- Purpose: hold a screw-in locking plunger on the flat wall of a 50 mm square steel tube with 2 mm wall, in which a post slides.
- Datum: the outer face of that wall, which has a 17 mm hole for the plunger.
- The plunger's barrel is threaded M16 x 1.5 and is 25 mm long. When tight, its end bears on the post 5 mm inside the datum, and the knob's underside is then 20 mm outside it.
- Load: up to 1,300 N across the plunger where it enters the post, plus hand tightening many times a year.
- The part is welded on before the frame is powder-coated.
- Two per machine, 4,000 a year.

The 2 mm wall is too thin for a thread that is tightened by hand again and again, so the thread needs its own body. It is a plain steel ring, turned, tapped M16 x 1.5 and parted from bar. Mild steel welds well to the tube.

It is 16 mm long, one thread diameter, and leaves 4 mm under the knob so that the barrel always reaches the post first. The 1,300 N acts only about 6 mm inside the weld, so the bending is small.

The outside is 24 mm round. That leaves 4 mm of wall round the thread, covers the 17 mm hole by 3.5 mm all round and gives the welder one continuous ring. The outer rim has a 1 mm chamfer, because hands come near it. The thread is masked during coating.

The part in CadQuery (millimetres):

```python
"""Knob nut."""

import cadquery as cq

KNOB_NUT_D = 24
KNOB_NUT_L = 16
KNOB_THREAD = 16


def round_tube(length, d, bore):
    return cq.Workplane("XY").circle(d / 2).circle(bore / 2).extrude(length)


result = (
    round_tube(KNOB_NUT_L, KNOB_NUT_D, KNOB_THREAD)  # M16 x 1.5
    .faces(">Z")
    .edges(cq.selectors.RadiusNthSelector(-1))
    .chamfer(1)
)
```
